On the discharge side of a hand-primed aquarium siphon, one part must screw onto the pump's soft neck, hold a one-way valve and carry the tap for good. From its pump-side face: the neck is 22.8 mm across (up to 0.42 under) and 10.5 mm long, with two turns of right-hand thread, 3 mm pitch and 0.6 mm high, from 1.5 mm, and may turn a third further; the valve carrier has a 22.5 mm flange from 10.9 to 12.1 mm, a 45° cone to 20.6 mm, and an end tapering 0.75° a side to 22 mm, where a flap swings open to 34.1 mm. The tap's polypropylene spigot, 13.1 mm across at its shoulder and narrowing 1° a side, reaches back 14 mm from a shoulder at 54 mm, and the joint must stay watertight at 20 kPa and when the tap is turned with 1.25 N m, about an axis across the flow; yearly need, 200,000.

The tap is polypropylene, so this part is too, and the two can be spin welded without glue or a separate seal.

The socket matches the spigot's taper and guides it. From 12.5 mm deep it steps in by 0.2 mm a side. With the spigot's own 0.04 mm, that leaves 0.24 mm a side to melt over the last 1.5 mm. The socket goes on 0.5 mm past the spigot's tip, which gives the flash somewhere to lie. The tap's 1.25 N m bends the joint. Even if the weld took it all, with no help from the socket's wall, it would carry about 7 MPa at most, and polypropylene yields in shear at about 15 MPa or more.

The chamber for the valve stays about 20 mm across to 33.7 mm, then closes in a cone to a 9.5 mm throat. The flap can swing: its tip goes just into the cone, but near the axis, where there is room. 

The part is injection moulded with a core from each end. The groove, with 0.4 turn to spare for a thin neck, strips off its core once the cavity has left the 27 mm cup free to stretch.

The model, in CadQuery:

```python
"""Outlet housing. The socket guides the tap's spigot onto the shear step, and leaves room for the flash beyond its tip."""

from math import radians, tan
import cadquery as cq

DRAFT, LONG_DRAFT = 1, 0.6  # degrees on walls, and on long core pins
TAPER, LONG_TAPER = tan(radians(DRAFT)), tan(radians(LONG_DRAFT))
WALL, EDGE_R = 2, 0.5
TIGHT = 0.04  # interference a side of seated faces; the trapped flange and the weld do the holding
LEAD_IN = 0.5
NECK_D = 22.8
NECK_L = 10.5
NECK_BORE = 20.5  # bored after blowing
THREAD_PITCH, THREAD_TURNS, THREAD_AT = 3, 2, 1.5  # the housings screw onto the necks
THREAD_H, THREAD_W, THREAD_PLAY = 0.6, 1.8, 0.03  # as high as strips from the housing's core
THREAD_SPARE = 0.4  # turns of groove past the thread's end, so that a thin neck screws on until it seals
CUP_D, CUP_L, CUP_CONE, CUP_R = 27, 37, 2.5, 2.5
RIM_D = 30
OUTLET_RIM_L = 2
STUB_D, STUB_END_D, STUB_L = 16, 15.5, 17
THROAT_D = 9.5
TAP_SOCKET_D, TAP_SOCKET_L = 13, 14  # the tap is spin welded into it
SHEAR_STEP, SHEAR_L = 0.2, 1.5  # shear joint: a step deep in the socket, which melts against the tap's spigot
SEAT_DRAFT = 0.75  # slight, so that the seat backs the neck closely under its thread
FLANGE_T = 1.2
WEDGE_L, WEDGE_H, NECK_SQUEEZE = 0.7, 0.7, 0.3  # the thread draws the neck's end up this cone, which pinches it against the cup
FLANGE_AT = NECK_L + WEDGE_L * (1 - (NECK_SQUEEZE - TIGHT) / WEDGE_H) + FLANGE_T / 2


def outline(*corners):
    """A face through corners (x, y) or (x, y, fillet radius)."""
    points = [c[:2] for c in corners]
    face = cq.Sketch().polygon([*points, points[0]])
    for x, y, radius in [c for c in corners if len(c) == 3]:
        face = face.vertices(cq.selectors.NearestToPointSelector((x, y, 0))).fillet(radius).reset()
    return face


def half_section(*corners):
    """The outline closed to the X axis, to be revolved."""
    return outline((corners[0][0], 0), *corners, (corners[-1][0], 0))


def thread(start, turns, play=0):
    """The right-hand thread of a neck along X, with flanks of 45 degrees; play widens it to the cup's groove."""
    root, crest, half = NECK_D / 2 - 0.2, NECK_D / 2 + THREAD_H + play, THREAD_W / 2 - THREAD_H + play
    foot = half + crest - root
    path = cq.Wire.makeHelix(THREAD_PITCH, turns * THREAD_PITCH, NECK_D / 2)
    ridge = (
        cq.Workplane("XZ")
        .polyline([(root, -foot), (crest + 2 * half * TAPER, -half), (crest, half), (root, foot)])
        .close()
        .sweep(path, isFrenet=True)
    )
    return cq.Workplane(obj=ridge.val().moved(cq.Plane.named("YZ", (start, 0, 0)).location))


def cup_outside(rim_l):
    """Corners of a housing's rim, cup and stub."""
    return [(0, RIM_D / 2), (rim_l, RIM_D / 2 - rim_l * TAPER, EDGE_R), (rim_l, CUP_D / 2, EDGE_R),
            (CUP_L - CUP_CONE, CUP_D / 2 - CUP_L * TAPER, CUP_R), (CUP_L, STUB_D / 2, 1), (CUP_L + STUB_L, STUB_END_D / 2)]


def seat_end(length):
    """Corners of either end of a valve seat, from its flange to that length from its middle."""
    r, foot = NECK_BORE / 2 + TIGHT, FLANGE_T / 2 + WEDGE_L
    return [(FLANGE_T / 2, r + WEDGE_H), (foot, r), (length, r - (length - foot) * tan(radians(SEAT_DRAFT)))]


def cup_inside():
    """Corners of the neck's socket, the shoulder behind the valve seat, and the chamber that grips the seat."""
    r, shoulder, floor = NECK_D / 2, FLANGE_AT + FLANGE_T / 2, CUP_L - WALL
    socket = [(0, r + THREAD_H + 0.2), *[(x, r + (NECK_L - x) * LONG_TAPER) for x in (1, shoulder)]]
    chamber = [(FLANGE_AT + x, radius - TIGHT) for x, radius in seat_end(floor - CUP_CONE / 2 - FLANGE_AT)]
    return [*socket, *chamber[:-1], (*chamber[-1], 1), (floor + CUP_CONE / 2, THROAT_D / 2)]


def housing(outside, bore):
    """A cup that screws onto either neck of the bulb, and comes off with its valve for rinsing."""
    groove = thread(THREAD_AT - THREAD_PITCH, 1 + THREAD_TURNS + THREAD_SPARE, THREAD_PLAY)
    cup = cq.Workplane("XY").placeSketch(half_section(*outside)).revolve(360, (0, 0, 0), (1, 0, 0))
    cavity = cq.Workplane("XY").placeSketch(half_section(*cup_inside(), *bore)).revolve(360, (0, 0, 0), (1, 0, 0))
    return cup.cut(cavity).cut(groove)


land = TAP_SOCKET_L - SHEAR_L
steps = [(TAP_SOCKET_L + LEAD_IN, SHEAR_STEP), (land, SHEAR_STEP), (land - LEAD_IN, 0), (0, 0)]

result = housing(cup_outside(OUTLET_RIM_L), [(CUP_L + STUB_L - deep, TAP_SOCKET_D / 2 - deep * TAPER - step) for deep, step in steps])
```
